A sprung wire ring sits in the neck groove of a glass jar, with its two ends at the rear. Design the piece that ties those ends together, so that the ring cannot open and jump off.

Take the jar's axis and the ring's plane as datum. The ends are 2 mm wires running rearward. Their centres are at x = ±9.3 where y = 43 and splay to ±10.2 at y = 47.4, where they turn inward as hinge pins. The glass reaches y = 42. The lid's hinge eyes start at y = 44.2 and turn on those pins, so by the time your piece is fitted nothing can be threaded over the ends. Allow 10 N of spreading force. It must never come off in use, in damp or in a dishwasher. Quantity: 500,000 a year.

Because the wire ends are already captive, the link has to close around them. I form it as a staple from 2 mm hard-drawn galvanised steel wire, push it over both ends and fold its legs shut in a press.

Folded, it is a flat oval 24.6 mm long and 6.4 mm high. At 2 mm thick it fits the 2.2 mm between glass and hinge eyes. The opening is 2.4 mm high for the 2 mm wires, and its half-round ends bear on their outer sides. The wires splay behind it, so it cannot slide off rearward.

The legs meet on the upper long side with a 0.2 mm gap, away from the loaded end bends. The lower side therefore carries the whole pull: 10 N × 2.2 mm / 0.785 mm³ = 28 MPa of bending, which is very little.

The part in FreeCAD (millimetres):

```python
"""Hinge link, drawn about its own centre: the jar's axis lies at y = -LINK_Y, the ring's plane at z = 0."""

from math import sqrt

import FreeCAD as App
import Part
from FreeCAD import Vector

LEDGE_R = 42
WIRE = 2
BEND_R = 2.2  # on the centre line: an eye is 0.4 larger than its pin
BEARING = WIRE + 0.02  # between the centres of two wires that bear on each other
EYE_SHIFT = BEND_R - BEARING  # a loaded pin lies off the centre of its eye
NECK_RING_R = 40.6
HINGE_Y = 47.4
HOOK_ROOT_X, HOOK_X = 8.6, 10.2  # the hooks splay, so that the link seats behind their elbows
LINK_Y, LINK_GAP = LEDGE_R + BEARING / 2, 0.2


def link_path():
    """The closed oval."""
    root_y = sqrt(NECK_RING_R**2 + BEND_R**2 - HOOK_ROOT_X**2)
    x = HOOK_ROOT_X + (HOOK_X - HOOK_ROOT_X) * (LINK_Y - root_y) / (HINGE_Y - root_y) - EYE_SHIFT
    start = Vector(LINK_GAP / 2, 0, BEND_R)
    top_right = Vector(x, 0, BEND_R)
    bottom_right = Vector(x, 0, -BEND_R)
    bottom_left = Vector(-x, 0, -BEND_R)
    top_left = Vector(-x, 0, BEND_R)
    end = Vector(-LINK_GAP / 2, 0, BEND_R)
    return Part.Wire([
        Part.LineSegment(start, top_right).toShape(),
        Part.Arc(top_right, Vector(x + BEND_R, 0, 0), bottom_right).toShape(),
        Part.LineSegment(bottom_right, bottom_left).toShape(),
        Part.Arc(bottom_left, Vector(-x - BEND_R, 0, 0), top_left).toShape(),
        Part.LineSegment(top_left, end).toShape(),
    ])


path = link_path()

profile = Part.Wire([Part.Circle(Vector(LINK_GAP / 2, 0, BEND_R), Vector(1, 0, 0), WIRE / 2).toShape()])
wire = path.makePipeShell([profile], True, False)

result = wire
Part.show(result)
```
